- The wheel of a stool's caster turns on this piece, which also ties the fork's two cheeks together.
- Fork: cheeks of 2.28 mm steel, 19.44 mm apart inside. The near one has a 5.8 mm hole, the far one a 4.5 mm hole, in line.
- Wheel: nylon, 18.6 mm long at the bore, which is 6.0 mm across at its middle and 6.2 mm at its ends. It must stay free to turn.
- Load: 560 N across the middle, shared by the two cheeks.
- Must not work loose in ten years of rolling about, and need not come out: casters are changed whole.
- Damp floors. 12,000 a year.

A plain rivet through both cheeks would pull them together as it was set and pinch the wheel. This one has a shoulder. The 5.7 mm shank is 21.72 mm long, which is the near cheek plus the gap, so it ends against the inside of the far cheek. Only a 4.4 mm tail goes on through the smaller hole. It is headed over to 8 mm outside, and the setting force stays between shoulder and head.

The other end has a formed head, 10 mm across and 1.8 mm high, rounded like the set end.

C10C is soft enough for both the cold heading and the riveting. It is also strong enough: each cheek takes 280 N. The wheel bears at the narrow middle of its bore, 10.9 mm from the middle of each cheek, so the bending is 280 × 10.9/18.2 ≈ 168 MPa. Even soft C10C yields only at about 200 MPa. Zinc keeps off rust. The wheel has 0.3 mm of play at the middle of its bore.

The part in CadQuery (millimetres):

```python
"""Axle."""

from math import pi
import cadquery as cq

fork_t = 2.28
fork_w = 24
axle_head, head_h, head_r = 10, 1.8, 1.5
axle_d, axle_play, axle_tail = 6, 0.3, 4.5
rivet_play = 0.1


def rivet_end(d, head, riveted):
    """A tail that goes down through the fork's sheet: as set, or straight with the same volume."""
    end = (
        cq.Workplane("XY")
        .circle(d / 2)
        .extrude(-fork_t)
        .faces("<Z")
        .workplane()
        .circle(head / 2)
        .extrude(head_h)
        .faces("<Z")
        .edges()
        .fillet(head_r)
    )
    if riveted:
        return end
    return cq.Workplane("XY").circle(d / 2).extrude(-end.val().Volume() / (pi * d * d / 4))


riveted = True

shank = fork_w - fork_t
axle = (
    cq.Workplane("XY", origin=(0, 0, shank))
    .circle(axle_head / 2)
    .extrude(head_h)
    .faces(">Z")
    .edges()
    .fillet(head_r)
    .union(cq.Workplane("XY").circle((axle_d - axle_play) / 2).extrude(shank))
    .union(rivet_end(axle_tail - rivet_play, axle_head - 2, riveted))
)

result = axle
```
